- Sits between the two ball bearings of a drone motor, so that their inner rings can be clamped without loading the balls.
- Bearings: 6003, 17 x 35 x 10 mm. The inner ring's face reaches 22.8 mm diameter; nothing may touch the outer ring.
- The fixed housing between them has a 31 mm bore, 19 mm long, with the outer rings against its ends.
- The shaft, 17.01 mm with a 0.5 mm chamfer, is pushed in last, when this part can no longer be reached.
- An M8 screw clamps the stack. The part then turns with the shaft at up to 2,200 rpm.
- 400 a year.

The length matters most: 19 mm, the same as the housing's land, so that clamping the inner rings does not push them out of line with the outer ones. Both lengths must be held to ±0.02 mm: the bearings have only about 0.1 mm of end play, and the ±0.2 mm usual for turned parts could use it up and load the balls. The ends are 22 mm across and bear on the inner rings only.

The blind assembly decides the rest. A plain sleeve would drop to one side and block the shaft. I add a collar in the middle, 30.2 mm in diameter and 4 mm long, so the part can lie at most 0.4 mm off centre in the 31 mm bore. The 0.5 mm chamfers on bore and shaft pick that up.

Once the shaft is in, the 17.2 mm bore centres the part to within 0.1 mm, and the collar runs clear of the housing. It is turned from 6061 bar, one end after the other, and is the same both ways round, so it cannot go in backwards.

The model, in build123d:

```python
"""Bearing spacer. As long as the housing's land between the outer rings; its collar centres it there until the shaft is in"""

from build123d import *

LEAD = 0.5  # lead-in chamfer at both ends of the bore
HUB_TOP = 83
BEARING_BORE = 17
BEARING_W = 10
BEARING_STOP_D = 31
BEARING_Z = (44, HUB_TOP - BEARING_W)
SPACER_COLLAR_D, SPACER_COLLAR_L, SPACER_BORE = BEARING_STOP_D - 0.8, 4, BEARING_BORE + 0.2
END_WASHER_D = 22


def outline(points, radius=0, plane=Plane.XY):
    """A polygon with rounded corners, as a sketch on that plane."""
    area = sum(a[0] * b[1] - a[1] * b[0] for a, b in zip(points, points[1:] + points[:1]))
    with BuildSketch(plane) as sketch:
        Polygon(*(points if area > 0 else points[::-1]), align=None)
        if radius:
            fillet(sketch.vertices(), radius)
    return sketch.sketch


def mirrored(half):
    """One side's (x, y) points, and their images across the x axis."""
    return [*half, *[(x, -y) for x, y in half[::-1]]]


def turned(profile):
    """The (radius, z) outline of a round piece, as a sketch to revolve about z."""
    return outline(profile, plane=Plane.XZ)


bore, r, collar, half = SPACER_BORE / 2, END_WASHER_D / 2, SPACER_COLLAR_D / 2, (BEARING_Z[1] - BEARING_Z[0] - BEARING_W) / 2
upper = [(collar, SPACER_COLLAR_L / 2), (r, SPACER_COLLAR_L / 2), (r, half), (bore + LEAD, half), (bore, half - LEAD)]
with BuildPart() as spacer:
    revolve(turned(mirrored(upper)), Axis.Z)

result = spacer.part
```
